A light shelf cabinet has two posts at each end, 532 mm between axes, joined by horizontal rails; 4,000 of this rail are needed a year. Cast clamps on the posts grip a round tube of 28 mm and stop its end 33 mm from the post's axis. Other clamps and glazing channels hook onto the rail from above, from below and from the inner side. Their jaws fit a dovetail rib that is 8 mm wide at 11.3 mm from the rail's axis and 10.4 mm wide at 13 mm. A shelf's middle support hangs on the rail at half its length and loads it with up to 120 N. The cabinet should be light and look clean without paint.

Ribs along the whole length suit an extrusion: one die gives them for nothing on every metre, and at this volume it pays. I choose 6063-T6, which extrudes thin walls well and anodises evenly. The rail is then only sawn to 532 - 2 × 33 = 466 mm.

Four dovetail ribs stand at right angles on a 24 mm core, within the 28 mm circle that the clamps grip. Three are used, and the fourth makes the rail fit whichever way it is turned. Each has a 5 mm groove down its middle.

The core's wall is 1.7 mm. With the ribs left out, its section has 7,450 mm⁴. As a simple beam, 120 N at the middle gives 120 × 532 / 4 = 16 Nm, so 26 MPa and 0.7 mm of sag. A solid bar would add mass where it does little.

The part in CadQuery (millimetres):

```python
"""End rail."""

import cadquery as cq

POST_X = 266
TUBE_R, TUBE_CORE_R, TUBE_BORE_R = 14, 12, 10.3  # 28 mm lean tube
RIB_NECK, RIB_LIP, RIB_GROOVE = (11.3, 4), (13, 5.2), (12.5, 2.5)
CLAMP_SCREW = 25
CLAMP_STOP = 8

END_RAIL_L = 2 * (POST_X - CLAMP_SCREW - CLAMP_STOP)


def mirrored(points):
    """A closed outline from its upper half."""
    return [*points, *((x, -y) for x, y in reversed(points))]


length = END_RAIL_L

base = cq.Workplane("XY", origin=(0, 0, -length / 2))
rib = (
    base.polyline(mirrored([
        (TUBE_BORE_R, RIB_NECK[1]),
        RIB_NECK,
        RIB_LIP,
        (TUBE_R + 1, RIB_LIP[1]),
        (TUBE_R + 1, RIB_GROOVE[1]),
        RIB_GROOVE,
    ]))
    .close()
    .extrude(length)
)

piece = base.circle(TUBE_CORE_R).extrude(length)
for i in range(4):
    piece = piece.union(rib.rotate((0, 0, 0), (0, 0, 1), 90 * i))

result = (
    piece
    .intersect(base.circle(TUBE_R).extrude(length))
    .cut(base.circle(TUBE_BORE_R).extrude(length))
)
```
